- Holds a breaker's line contact latched, and releases both poles on overload or short circuit.
- Datum: x=0 rail seat, y=0 bottom, z=0 mid-pole; x/y pairs in mm, angles anticlockwise from +x.
- Turns on a 2 mm pin at −45/41, its body in a gap from z 0.9 to 3.45; clockwise releases.
- Catch: rests at 6 mm radius with 5 N toward the pin, its edge at 130.5°, z ±0.8.
- Bimetal: top y=33, lifts near x=−53.
- Striker: 4.8 mm head at x=−32.35, drops from y=49.2; 1.7 free, then releases within 1.5.
- Neutral's lever: z 18.6–20.9, hole 1.5×1.8 at −44.4/36.4. It carries an equal catch and a 2.4 Nmm return spring, and must turn with this one. The partition between has a 2.6 mm wide arc slot.
- The contact carrier's spur, z −3 to −1, pushes at −43.5/36.7 to take the lever along.
- On the neutral's side two more spurs push the rod the same way, at −43.3/36.8: the leakage release lever's, z 12.1–14.3, and the neutral carrier's, z 14.6–16.6.
- 200,000 a year.

Bimetal and striker are weak, so the lever must release with little torque. Its tooth is an arc about the pivot: the catch presses straight at the pin and doesn't turn it. What remains is friction, 2 x 5 N x 0.3 x 6 mm = 18 Nmm at the teeth and 2 x 5 N x 0.3 x 1 mm = 3 Nmm on the pins, plus 2.4 Nmm of spring: 23.4 Nmm.

- The tooth laps the catch by 7°, or 0.7 mm.
- The tail lies 8 mm beside the pivot and touches 7.6 mm below it, so it also slides along the strip, and the bimetal needs 23.4 / (8 − 0.3 x 7.6) = 4.1 N. It starts 0.4 mm above the strip.
- A round nose waits 1.7 mm under the striker.
- A rod, 2.3 mm thick there, passes through the partition's slot. Its flats fill the neutral lever's hole, and its end is hot-staked to a 2.8 mm head, so both levers turn together.
- A 1.7 mm stub on the other side meets the carrier's spur.

All this lies along z, so it comes from a two-plate mould, in flame-retardant PA6-GF30.

The model, in CadQuery:

```python
"""Phase trip lever. Its coupler reaches through the partition and is keyed and staked in the neutral's lever. Drawn as staked: it is moulded without the head, with a longer stud."""

import math
import cadquery as cq

PITCH = 17.6
DRAFT = 0.55
PLATE_X = -25.9
PIVOT = cq.Vector(-45, 41)
PIN_D = 2
RUN = 0.2
LATCH_R = 6
LATCH_AT = 134
LATCH_LAP = 7
COUPLER_R, COUPLER_AT, COUPLER_D, COUPLER_END, STAKE = 4.6, 278, 2.2, 1.7, (2.8, 0.7)
KEY_W, KEY_H, KEY_R = 1.5, 1.8, 0.4  # the flats by which the coupler turns the neutral's trip lever
CARRIER_Z = (-3, -1)
ARM_Z = (-0.8, 0.8)
LEVER_Z = (1, 3.3)
SPRINGS = {"Contact spring": (0.7, 4.8, 8, 14.5, 10.5), "Plunger spring": (0.2, 2.6, 8, 11.6, 7.6), "Return spring": (0.25, 2.6, 9, 9, 7.4),
           "Button spring": (0.35, 2.6, 13, 13, 9.7), "Test spring": (0.35, 2.6, 7, 7.3, 6), "Latch spring": (0.45, 3.4, 10, 13.6, 11)}
LEVER_SEAT = 31.6
TRIP_SPRING = (-39.8, 2.15)
COIL_D = 2.8
COIL_R = 5.05
COIL_X = PLATE_X - COIL_R - COIL_D / 2
STRIKER_Y = 49.2
RUN_UP = 1.7  # the striker runs free, unlatches in 1.5 mm more, and with its last 0.8 mm knocks the contact open
BRACKET_TOP = 32
BIMETAL_T = 1
FITTED = {name: sizes[-1] for name, sizes in SPRINGS.items()}
LEVER_TOP = LEVER_SEAT + FITTED["Return spring"]


def polar(centre, radius, angle):
    a = math.radians(angle)
    return centre + cq.Vector(radius * math.cos(a), radius * math.sin(a))


COUPLER = polar(PIVOT, COUPLER_R, COUPLER_AT)


def profile(corners, low=LEVER_Z[0], high=LEVER_Z[1]):
    return cq.Workplane("XY", origin=(0, 0, low)).polyline(corners).close().extrude(high - low)


def corner(x, y):
    """Selects the upright edge of a lever's profile at x, y."""
    return cq.selectors.NearestToPointSelector((x, y, sum(LEVER_Z) / 2))


def disc(centre, radius, low=LEVER_Z[0], high=LEVER_Z[1]):
    return cq.Workplane("XY", origin=(centre.x, centre.y, low)).circle(radius).extrude(high - low)


def sector(centre, inner, outer, start, end):
    a, b, c = [polar(centre, outer, angle) for angle in (start, (start + end) / 2, end)]
    d, e, f = [polar(centre, inner, angle) for angle in (end, (start + end) / 2, start)]
    return (
        cq.Workplane("XY", origin=(0, 0, LEVER_Z[0]))
        .moveTo(a.x, a.y)
        .threePointArc((b.x, b.y), (c.x, c.y))
        .lineTo(d.x, d.y)
        .threePointArc((e.x, e.y), (f.x, f.y))
        .close()
        .extrude(LEVER_Z[1] - LEVER_Z[0])
    )


NOSE_R = 1.2  # the levers' round noses under the striker
STRIKE = cq.Vector(COIL_X - 0.8, STRIKER_Y - NOSE_R - RUN_UP)
TAIL = cq.Vector(-53, BRACKET_TOP + BIMETAL_T + 1.3)


def lever_arm(spring_x, nose):
    """Hub and the arm that the striker hits; the neutral's lever has the same arm, and the return spring pushes up under that one."""
    arm = [(PIVOT.x, LEVER_TOP), (spring_x + 1.4, LEVER_TOP), (-33.2, 42.4), nose + cq.Vector(1.15, -0.3),
           nose + cq.Vector(-1.1, 0.4), (-36.5, 42.6), (PIVOT.x, 42.6)]
    return (
        profile(arm)
        .edges(corner(-33.2, 42.4)).fillet(2)
        .edges(corner(-36.5, 42.6)).fillet(2)
        .union(disc(PIVOT, 2.6))
        .union(disc(nose, NOSE_R))
    )


def trip_lever():
    """Its tooth is concentric with the pivot, so the catch's load doesn't turn it."""
    tooth = [polar(PIVOT, r, LATCH_AT + LATCH_LAP / 2 + a) for r, a in ((6.5, 0), (5.6, 0), (3.9, -18), (3.9, -28), (6.5, -22))]
    web = [COUPLER - cq.Vector(1.9, 0), COUPLER + cq.Vector(1.7, 0.5), (-42.8, 40), (-47.3, 40.5)]
    return (
        lever_arm(TRIP_SPRING[0], STRIKE)
        .union(disc(COUPLER, 2))
        .union(sector(PIVOT, 2, LATCH_R + 0.2, LATCH_AT - 27, LATCH_AT + 6))
        .union(profile(web))
        .cut(disc(PIVOT, (PIN_D + RUN) / 2))
        .union(profile(tooth, ARM_Z[0], LEVER_Z[0]).intersect(disc(PIVOT, LATCH_R, ARM_Z[0], LEVER_Z[0])))
    )


def staked_key():
    """Staking swells the key to fill its hole, and forms the head."""
    seat, top = PITCH + LEVER_Z[0], PITCH + LEVER_Z[1]
    return (
        cq.Workplane("XY", origin=(COUPLER.x, COUPLER.y, seat))
        .rect(KEY_W, KEY_H)
        .extrude(top - seat)
        .edges("|Z")
        .fillet(KEY_R)
        .union(disc(COUPLER, STAKE[0] / 2, top, top + STAKE[1]))
    )


def coupler():
    """It narrows upward by its draft, and has its nominal size at the next pole's carrier."""
    low, high, true_at = LEVER_Z[1], PITCH + LEVER_Z[0], PITCH + CARRIER_Z[0]
    r_low, r_high = [COUPLER_D / 2 + (true_at - z) * math.tan(math.radians(DRAFT)) for z in (low, high)]
    return cq.Workplane(obj=cq.Solid.makeCone(r_low, r_high, high - low, cq.Vector(COUPLER.x, COUPLER.y, low)))


# the tail that the bimetal lifts
tail = (
    profile([TAIL + cq.Vector(0.1, -0.85), COUPLER - cq.Vector(0, 1.5), (-46.5, 41), (-48, 37.2), TAIL + cq.Vector(-0.35, 0.8)])
    .edges(corner(-48, 37.2))
    .fillet(2)
    .union(disc(TAIL, 0.9))
)

result = (
    tail
    .union(trip_lever())
    .union(coupler())
    .union(disc(COUPLER, COUPLER_END / 2, CARRIER_Z[0], LEVER_Z[0]))
    .union(staked_key())
)
```
